- The last piece of a 2 kW laser welding head. Beam and argon leave through it.
- Datum: the lower end face of the nozzle tube, 25 mm in diameter. The tube has an M20 x 1.5 thread, 11 mm deep, and a 14 mm bore.
- The focus lies on the work, 52 mm below the datum. The tip must stay 10 mm off the work.
- At that height the beam, with its side-to-side swing, fills up to 5 mm.
- It should reach into inside corners.
- Heat and spatter from the weld, and stray reflected light. It is a wear part, changed by hand.
- 100 a year, and spares.

Copper carries the weld's heat up into the tube, reflects stray laser light, and spatter hardly sticks to it. The tip is round throughout, so it is turned from bar. The cone is cut last, with the thread held in a bush.

It reaches 42 mm below the tube, which leaves the 10 mm to the work. The mouth is 7 mm, so the beam has 1 mm to spare on each side at its widest swing, while the argon still leaves in a narrow stream.

For corners the outside tapers from 23 mm to 9 mm over 37 mm, with 1 mm of wall at the mouth. The bore is 10 mm in the upper part and narrows to 7 mm only for the last 15 mm, so the wall grows quickly away from the hot end.

A 3 mm relief behind the M20 thread lets the shoulder seat flat on the tube.

The model, in CadQuery:

```python
"""Nozzle tip. z points up, and its zero is the welding head's own, 112 mm above the datum: the tube's lower end face is at NOZZLE_Z."""

import cadquery as cq

NOZZLE_Z = -112
TIP_Z = -154

TIP_BORE, TIP_WALL = 7, 1  # the mouth passes the beam at its widest swing of 5
TIP_OUTSIDE = [(TIP_BORE / 2 + TIP_WALL, TIP_Z), (11.5, NOZZLE_Z - 5), (11.5, NOZZLE_Z), (8.8, NOZZLE_Z), (8.8, NOZZLE_Z + 3), (10, NOZZLE_Z + 3), (10, NOZZLE_Z + 8), (9, NOZZLE_Z + 9)]

tip = (
    cq.Workplane("XZ")
    .polyline([(0, TIP_Z), *TIP_OUTSIDE, (0, NOZZLE_Z + 9)])
    .close()
    .revolve(360, (0, 0), (0, 1))
    .faces(">Z")
    .workplane(origin=(0, 0, 0))
    .cboreHole(TIP_BORE, 10, 36)
)

result = tip
```
